- A seat for one end of the lifting shaft of an implement hitch.
- Carrier: a vertical 15 mm steel plate with a 46.4 mm hole. A 5 mm wall lies against its outer face, with a 36 mm hole on the same axis.
- Bearing: flanged bronze bush, 25 mm bore, 32 mm outside, 30 mm long overall. Its flange, 38 × 4 mm, faces inboard. The bush ends flush with the wall's inner face.
- Radial load up to 21 kN, while the shaft swings through 66 degrees.
- An identical seat stands opposite, about 0.4 m away. Both must share one axis, although the chassis around them is welded.
- 20 a year.

Alignment is the hard part: welding pulls any finished bore out of line. The boss is therefore turned from bright S235 bar with stock left in its bore and welded into the plate. Both bosses are then bored in one pass through the walls' 36 mm holes.

The finished bore is 31.92 mm, so the bush presses in with 0.08 mm. The outside is 46 mm, an easy fit in the plate's hole, and leaves a 7 mm wall round the bush.

It is 26 mm long, the bush's length less its flange. That puts 11 mm proud of the plate inboard, where the bush's flange needs a square face. Welding tilts a finished face as it does a bore, so the boss is turned 1 mm longer at this end, then faced to length and chamfered from the boring bar, in the same setting as the bore. Under 21 kN the bush presses on the boss with 21,000 / (32 × 26) = 25 MPa, so mild steel is enough. The ends have 1 mm chamfers to lead the bush in.

The part in OpenSCAD (millimetres):

```openscad
// Hitch boss.

$fn = 96;

BUSH_PRESS = 0.08;
HITCH_BUSH = [32, 30];
BOSS_D = 46;
BUSH_FLANGE = [38, 4];

// A ring along z, with chamfered ends.
module sleeve(d, bore, span, edge = 0.5) {
    r = d / 2;
    inner = bore / 2;
    a = span[0];
    b = span[1];
    rotate_extrude()
        polygon([
            [r - edge, a], [r, a + edge], [r, b - edge], [r - edge, b],
            [inner + edge, b], [inner, b - edge], [inner, a + edge], [inner + edge, a]
        ]);
}

sleeve(BOSS_D, HITCH_BUSH[0] - BUSH_PRESS, [BUSH_FLANGE[1], HITCH_BUSH[1]], 1);
```
